Two idlers bring the drive from a toy's axles to this gear, which speeds it up toward a flywheel. Positions along its pin are from the idlers' outer face.
- Idlers: module 0.8, 17 teeth, shifted by 0.1, each 10.78 mm away, from 0 to 5 mm along, with 0.2 mm of float either way.
- Driven pinion: module 0.5, 9 teeth, shifted by 0.45, 11.45 mm away, free to mesh from 5 to 7.7 mm along.
- The driven pinion turns about 7.5 times as fast as the idlers.
- Pressure angle 20° throughout.
- It runs on a fixed 1.5 mm steel pin, between stops at -0.2 and 7.45 mm.
- Up to 39 N mm goes on to the flywheel, and up to 17.9 N of tooth force can pass from idler to idler.
- About 1,140 rpm in play; 200,000 a year.

I split the step-up as the centre distances suggest: a 9-tooth pinion of module 0.8 between the idlers, and a 36-tooth wheel of module 0.5. That gives 17/9 × 36/9 = 7.6.

Nine teeth would be undercut if left standard, so I shift them by 0.45. At 17.9 N, with a form factor of 0.25, they see 17.9 / (5 × 0.8 × 0.25) = 18 MPa, which acetal holds. The root still leaves 2.1 mm of plastic round the 1.6 mm bore.

The wheel's teeth carry only 39 / 9 = 4.3 N, so a width of 1.8 mm will do. It starts 0.45 mm beyond the idlers and clears them as they float. Wheel and pinion are one moulding, 7.25 mm long, so no joint between them can slip. A 0.8 mm web and a 1.2 mm rim keep the wheel thin.

CAD program (FreeCAD, mm):

```python
"""Centre gear, drawn from the wheel's free face (z = 0, which is 7.25 mm along the pin) to the pinion's end (z = 7.25, level with the idlers' outer face)."""

import FreeCAD as App
import Part
from FreeCAD import Vector
from math import acos, cos, pi, radians, sin, tan

CENTRE_PINION = (0.8, 9, 0.45, 9.3)
CENTRE_WHEEL = (0.5, 36, 0, 19.1)
PRESSURE_ANGLE, TOOTH_THINNING, ROOT_CLEARANCE, ROOT_ROUND = 20, 0.06, 0.25, 0.3
PIN_D = 1.5
RUNNING_PLAY = 0.1
ROW_Y = -4.85
ROW_FACE = 5
WHEEL_FACE = 1.8
GEAR_GAP = 0.45
ROW_END = ROW_Y + ROW_FACE
CENTRE_Y = ROW_END + GEAR_GAP + WHEEL_FACE  # the wheel's free face; like ROW_Y, from the toy's middle
GEAR_WEB, GEAR_RIM, GEAR_HUB_D, GEAR_CORNER = 0.8, 1.2, 6.2, 0.4


def bore(d, z0, z1):
    return Part.makeCylinder(d / 2, z1 - z0, Vector(0, 0, z0))


def lead_in(d, z, way, size=0.3):
    """The chamfer at the mouth of a hole that runs from z that way."""
    return Part.makeCone(d / 2 + size, d / 2 - 0.05, size + 0.05, Vector(0, 0, z), Vector(0, 0, way))


def root_radius(gear):
    module, teeth, shift, _ = gear
    return module * (teeth / 2 + shift - 1) - ROOT_CLEARANCE


def spline(points):
    curve = Part.BSplineCurve()
    curve.interpolate(points)
    return curve.toShape()


def toothed(gear):
    """The face of an involute spur gear with fully rounded roots, and a tooth on its x axis."""
    module, teeth, shift, tip_d = gear
    pitch, alpha = module * teeth / 2, radians(PRESSURE_ANGLE)
    base, root = pitch * cos(alpha), root_radius(gear)
    foot = root + ROOT_ROUND * module
    involute = lambda r: tan(acos(base / r)) - acos(base / r)
    half = lambda r: (module * (pi / 2 + 2 * shift * tan(alpha)) - TOOTH_THINNING) / (2 * pitch) + involute(pitch) - involute(max(r, base))
    radii = [foot + (tip_d / 2 - foot) * k / 5 for k in range(6)]
    edges = []
    for k in range(teeth):
        turn = 2 * pi * k / teeth
        at = lambda r, angle: Vector(r * cos(angle + turn), r * sin(angle + turn), 0)
        rising, falling = [at(r, -half(r)) for r in radii], [at(r, half(r)) for r in reversed(radii)]
        gap = [falling[-1], at(root, pi / teeth), at(foot, 2 * pi / teeth - half(foot))]
        edges += [
            spline(rising),
            Part.LineSegment(rising[-1], falling[0]).toShape(),
            spline(falling),
            Part.Arc(*gap).toShape(),
        ]
    return Part.Face(Part.Wire(edges))


def gear_wheel(gear, face, hub_d, rim, web):
    inner, outer = hub_d / 2, root_radius(gear) - rim
    height = face - web
    part = toothed(gear).extrude(Vector(0, 0, face))
    for z in (0, face):
        base = Vector(0, 0, z - height / 2)
        ring = Part.makeCylinder(outer, height, base).cut(Part.makeCylinder(inner, height, base))
        rims = [e for e in ring.Edges if isinstance(e.Curve, Part.Circle)]
        part = part.cut(ring.makeFillet(GEAR_CORNER, rims))
    return part


def pin_hole(length):
    return [bore(PIN_D + RUNNING_PLAY, 0, length), lead_in(PIN_D + RUNNING_PLAY, length, -1, size=0.15)]


wheel = CENTRE_WHEEL
pinion = CENTRE_PINION
length = CENTRE_Y - ROW_Y

part = gear_wheel(wheel, WHEEL_FACE, GEAR_HUB_D, GEAR_RIM, GEAR_WEB)
shaft = toothed(pinion).translated(Vector(0, 0, WHEEL_FACE / 2)).extrude(Vector(0, 0, length - WHEEL_FACE / 2))
part = part.fuse(shaft).removeSplitter()
for tool in pin_hole(length):
    part = part.cut(tool)

result = part.removeSplitter()
Part.show(result)
```
